Background: each jaw of these small pliers swings on a pin held in the two ears of a handle. The same pin sets how closely the ears guide the jaw.

Requirements, from the midplane between the ears:

- Ears from 3.215 to 4.715 mm on each side, with 4.0 mm holes.
- Jaw 6.35 mm thick between them, with a 4.0 mm hole; it must turn freely.
- A standard M3.5 × 0.6 nut, 2.8 mm high, seats on one ear's outer face. Running it down sets the side play, and that setting must then last.
- The other end is held with a 1 × 5.5 mm screwdriver during setting.
- Side load from the jaw: up to 1,860 N, shared by both ears.
- Sweat and oil at the bench.
- 40,000 a year.

The pin is both a bearing and an adjuster, so I give it a plain shank and a smaller thread. It is extruded and headed from 23MnB4, then slotted, undercut, thread rolled and zinc plated.

The 3.94 mm shank runs through the jaw and into both ears, so no thread bears in a hole. It stops 0.25 mm short of the nut's seat; the nut therefore pulls on the ear and not on the shank's end. That leaves 1.25 mm of bearing in this ear: 930 / (3.94 × 1.25) = 189 MPa. Shear is 1,860 / (2 × 12.2) = 76 MPa.

A 2.6 mm undercut lets the nut run down past the end of the thread. Once the play is set, the end is peened to 4.2 mm over the nut to keep it there.

The head is 6 mm across and 2.4 mm high, with a slot 1.13 mm wide and 1.2 mm deep for the screwdriver. A 1 mm slot would leave the 1 mm blade no play, and the zinc would narrow it further. The slot must measure 1.06 to 1.20 mm after plating, as on a standard M3.5 slotted screw; 1.13 mm leaves 0.07 mm either way for the cutter and the zinc.

The model, in CadQuery:

```python
"""Jaw screw. Its end is peened over the nut, which keeps the side play as set."""

from math import atan2, cos, radians, sin, tan
import cadquery as cq

jaw_thick = 6.35
jaw_hole = 4
sheet = 1.5
side_play = 0.04  # on each side of the jaw; the nut draws the ears in to it
fork_wide = jaw_thick + 2 * (side_play + sheet)
fork_out = fork_wide / 2
hole_play = 0.06  # comes off the pins
screw_d, screw_pitch, screw_head, screw_head_high, screw_crown = 3.5, 0.6, 6, 2.4, 0.6  # thread M3.5, crowned cheese head
screw_shank = jaw_hole - hole_play  # plain through the jaw and both ears
shank_end = 0.25 - fork_out  # just short of the nut's seat, so that the nut sets the side play
screw_neck, thread_end = 2.6, shank_end - 2 * screw_pitch
driver_wide, driver_deep = 1.13, 1.2  # for an ISO 2380 blade, 1 x 5.5; 1.06 to 1.20 wide after plating
nut_high = 2.8
peen_d, peen_high = 4.2, 0.7
cone = tan(radians(30))  # slope of the shank's end, which leads it into the holes
neck_start = shank_end - cone * (screw_shank - screw_neck) / 2


def dome_middle(r, high):
    """Middle of a dome's arc: its distance from the axis, and its drop from the pole."""
    angle = atan2(high, r)
    dome_r = r / sin(2 * angle)
    return dome_r * sin(angle), dome_r * (1 - cos(angle))


r, top = screw_head / 2, fork_out + screw_head_high
end = -fork_out - nut_high
crown_x, crown_drop = dome_middle(r, screw_crown)
peen_x, peen_drop = dome_middle(peen_d / 2, peen_high)

result = (
    cq.Workplane("XZ")
    .moveTo(0, top)
    .threePointArc((crown_x, top - crown_drop), (r, top - screw_crown))
    .lineTo(r, fork_out)
    .lineTo(screw_shank / 2, fork_out)
    .lineTo(screw_shank / 2, shank_end)
    .lineTo(screw_neck / 2, neck_start)
    .lineTo(screw_neck / 2, thread_end)
    .lineTo(screw_d / 2, thread_end)
    .lineTo(screw_d / 2, end)
    .lineTo(peen_d / 2, end)
    .threePointArc((peen_x, end - peen_high + peen_drop), (0, end - peen_high))
    .close()
    .revolve(360, (0, 0), (0, 1))
    .cut(cq.Workplane("XY", origin=(0, 0, top)).box(2 * screw_head, driver_wide, 2 * driver_deep))
)
```
